- Closes the filling neck of a 16-litre crop-spray tank on a drone. Users open it many times a day, often with wet gloves.
- Datum: the neck's rim. The neck is 100 mm outside, with two turns of trapezoidal thread: pitch 4 mm, standing 1.5 mm proud, 0.6 mm wide at its crest, flanks at 30°, centred from 13 to 5 mm below the rim.
- A soft ring seal, 104.6 × 89 × 3 mm, must be squeezed to 2 mm and stay in the cap when it is off. It pushes back with about 100 N.
- A breather valve snaps into a 5 mm hole in a 3 mm wall and reaches 2 mm beyond it. Nothing may hang below the cap's ceiling.
- Contents: water-based farm chemicals.
- 2,000 a year.

Farm chemicals and daily handling suit polypropylene, which is injection-moulded here. The thread is turned afterwards, so the mould needs no unscrewing core.

The skirt is 21 mm deep and bored to 100.7 mm, 0.35 mm clear of the neck all round. The thread groove has the same play, so grit doesn't jam it.

Above the thread is a relief of 104 mm. It gives the turning tool room to run out, and it keeps the seal: the 104.6 mm ring sits tight there and can't drop past the narrower thread. The wall is thinnest here, at about 1.8 mm.

The breather sits in a hollow crown 6 mm high with a 3 mm roof, so its tail ends above the ceiling.

For wet gloves there are twelve shallow pads round the skirt, which is about 110 mm across. The top also has a raised ring and three short ribs.

The model, in CadQuery:

```python
"""Filler cap."""

from math import radians, tan
import cadquery as cq

DRAFT = 1
CORE_DRAFT = 0.6
COARSE_PITCH, COARSE_CREST = 4, 0.6  # the neck's trapezoidal thread
FILLER_D = 100
NECK_TURNS, NECK_DEPTH, NECK_PLAY, NECK_START = 2, 1.5, 0.35, -15  # the start counts from the cap's ceiling
NECK_BACKLASH = 0.45
CAP_RELIEF, CAP_RELIEF_DEPTH = (-8, -0.5), 2  # it keeps the gasket too
FILLER_CAP_H = 21
CAP_WALL = 3
CROWN_D = 24
VENT_D = 5
VENT_H = 6


def slope(angle):
    return tan(radians(angle))


def disc(d, z, height, taper=0):
    """A round boss or core that stands at a height."""
    return cq.Workplane("XY", origin=(0, 0, z)).circle(d / 2).extrude(height, taper=taper)


def coarse_thread(d, depth, play=0, start=0, angle=360):
    """Up to one turn of a thread that stands on a diameter, with flanks at 30 degrees; with play, the groove in which it runs."""
    root, crest = d / 2 - 0.3, d / 2 + depth + play
    narrow = COARSE_CREST / 2 + play
    wide = narrow + (crest - root) * slope(30)
    path = cq.Wire.makeHelix(COARSE_PITCH, COARSE_PITCH * angle / 360, root)
    thread_turn = (
        cq.Workplane("XZ")
        .polyline([(root, -wide), (crest, -narrow), (crest, narrow), (root, wide)])
        .close()
        .sweep(cq.Workplane(obj=path), isFrenet=True)
    )
    return thread_turn.rotate((0, 0, 0), (0, 0, 1), start).translate((0, 0, COARSE_PITCH * start / 360))


def screw_cap(neck, height, grips):  # the thread is turned, with a relief
    """z = 0 is its ceiling. The gasket pushes it back until its thread's flank bears."""
    cap = (
        disc(neck + 2 * CAP_WALL + 2.4, -height, height + CAP_WALL, DRAFT)
        .faces(">Z")
        .edges()
        .fillet(2.5)
    )
    grip_section = (
        cq.Sketch()
        .push([(neck / 2 + CAP_WALL, 0)])
        .rect(3.6, neck / 8)
        .reset()
        .vertices()
        .fillet(1.2)
    )
    grip = cq.Workplane("XY", origin=(0, 0, -height)).placeSketch(grip_section).extrude(height, taper=DRAFT)
    for i in range(grips):
        cap = cap.union(grip.rotate((0, 0, 0), (0, 0, 1), 360 / grips * i))
    cap = (
        cap.cut(disc(neck + 0.2, -height, height, CORE_DRAFT))
        .cut(disc(neck + 2 * NECK_PLAY, -height, height + CAP_RELIEF[0]))
        .cut(disc(neck + 2 * CAP_RELIEF_DEPTH, CAP_RELIEF[0], CAP_RELIEF[1] - CAP_RELIEF[0]))
    )
    groove = coarse_thread(neck, NECK_DEPTH, NECK_PLAY, 90)
    for turn in range(-4, NECK_TURNS):
        cap = cap.cut(groove.translate((0, 0, NECK_START + NECK_BACKLASH + COARSE_PITCH * turn)))
    return cap


cap = screw_cap(FILLER_D, FILLER_CAP_H, 12)

ribs = (
    cq.Workplane("XY", origin=(0, 0, CAP_WALL))
    .polarArray(28, 30, 360, 3)
    .slot2D(36, 2.5)
    .extrude(1.5, taper=5)
)

r = FILLER_D / 2 - 4
bead = (  # a bead rings the three fields
    cq.Workplane("XZ")
    .polyline([(r - 2, CAP_WALL), (r + 2, CAP_WALL), (r + 0.8, CAP_WALL + 2), (r - 1.5, CAP_WALL + 2)])
    .close()
    .revolve(360, (0, 0, 0), (0, 1, 0))
)

result = (
    cap.union(ribs)
    .union(bead)
    .union(disc(CROWN_D, CAP_WALL, VENT_H, 15))
    .cut(disc(CROWN_D - 5, 0, VENT_H, 15))
    .cut(disc(VENT_D, 0, 20))
)
```
